Please design the red emergency button on top of our robotic mower. People will hit it with a flat hand, in rain and sun.

Heights are from the keypad's surface, on the button's axis. A fixed collar, 16.5 mm outside and 12.3 mm inside at its rim, rises to +2.8. Its bore widens downward by 0.6° a side, to 12.7 mm at its foot at -17.5. In its bore slides a plastic sleeve that moves with the button. The sleeve's top is at -0.5, its bore narrows from 9.15 mm at the top to 8.85 at its foot, and it has a web from -17.1 to -15.3 with a clearance hole for a 2.9 mm tapping screw from below. An O-ring, 9 x 2, must seal the collar's bore just above the sleeve, in a space 2.6 mm high.

A spring holds the button up with about 6 N. It travels 1.5 mm and must then land on something solid, so that the switch underneath takes no blow. Water lying on the keypad must not reach the seal.

A flat hand should find it without looking, so the cap is 41 mm across and its top stands at +6.5, with a 2.2 mm round on the edge. It is moulded in ASA, which keeps its colour and toughness in sunlight.

The skin is 2.2 mm thick, which puts its underside at +4.3. That is 1.5 mm above the collar, so the collar ends the stroke and takes the blow. The skirt hangs to +2.5, below the collar's rim, and sheds rain outside it. Pressed, it still clears the keypad by 1 mm.

A stem, 9 mm across at its top and tapered like the sleeve's bore, reaches down to the web at -15.3, with a 2.4 mm pilot hole for the screw. Above it a 12.1 mm shoulder ends at +2.1 and closes the top of the O-ring's space. The cord is squeezed from 2 to about 1.7 mm between stem and bore, which both taper.

The model, in build123d:

```python
"""Stop button."""

import math
from build123d import *

DRAFT = math.tan(math.radians(0.6))  # least taper of a moulded face, mm a mm
SMALL_PILOT = 2.4
TURRET_Z = 215.5
STOP_D = 41
STOP_GAP = 2.5
STOP_H = 4
STOP_SKIN = 2.2
STEM_D = 9
GLAND_L = 2.6
STOP_GUIDE_D = 12.3
STOP_PLAY = 0.2
STOP_GUIDE_Z = 198
PLUNGER_L = 17
PLUNGER_WEB = (0.4, 2.2)


def half_section(points, on=Plane.XZ):
    """The (radius, height) section of a round piece."""
    return Face(Wire.make_polygon([on.from_local_coords(point) for point in points]))


def pin(x, y, root, tip, d, on=Plane.XY):
    """A moulded boss or core pin: d across at its tip, and drafted toward its root."""
    wide = d + 2 * DRAFT * abs(tip - root)
    base = Plane(on.from_local_coords((x, y, root)), on.x_dir, on.z_dir * math.copysign(1, tip - root))
    return Solid.make_cone(wide / 2, d / 2, abs(tip - root), base)


def bore(x, y, mouth, end, d, on=Plane.XY):
    """A cored hole that is d across at its mouth."""
    return pin(x, y, mouth, end, d - 2 * DRAFT * abs(end - mouth), on)


top, stem, gland = STOP_GAP + STOP_H, STOP_GUIDE_Z + PLUNGER_WEB[1] - TURRET_Z, STOP_GUIDE_Z + PLUNGER_L + GLAND_L - TURRET_Z
ceiling, shoulder = top - STOP_SKIN, (STOP_GUIDE_D - STOP_PLAY) / 2
with BuildPart() as button:
    revolve(half_section([(0, top), (STOP_D / 2 - 0.1, top - 0.1), (STOP_D / 2, STOP_GAP), (STOP_D / 2 - 2, STOP_GAP), (STOP_D / 2 - 2.1, ceiling), (shoulder, ceiling),
                          (shoulder - 0.03, gland), (STEM_D / 2, gland), (STEM_D / 2 - DRAFT * (gland - stem), stem), (0, stem)]), Axis.Z)
    fillet(button.edges().filter_by(GeomType.CIRCLE).sort_by(Axis.Z)[-1], 2.2)
    add(bore(0, 0, stem, ceiling - 0.2, SMALL_PILOT), mode=Mode.SUBTRACT)

result = button.part
```
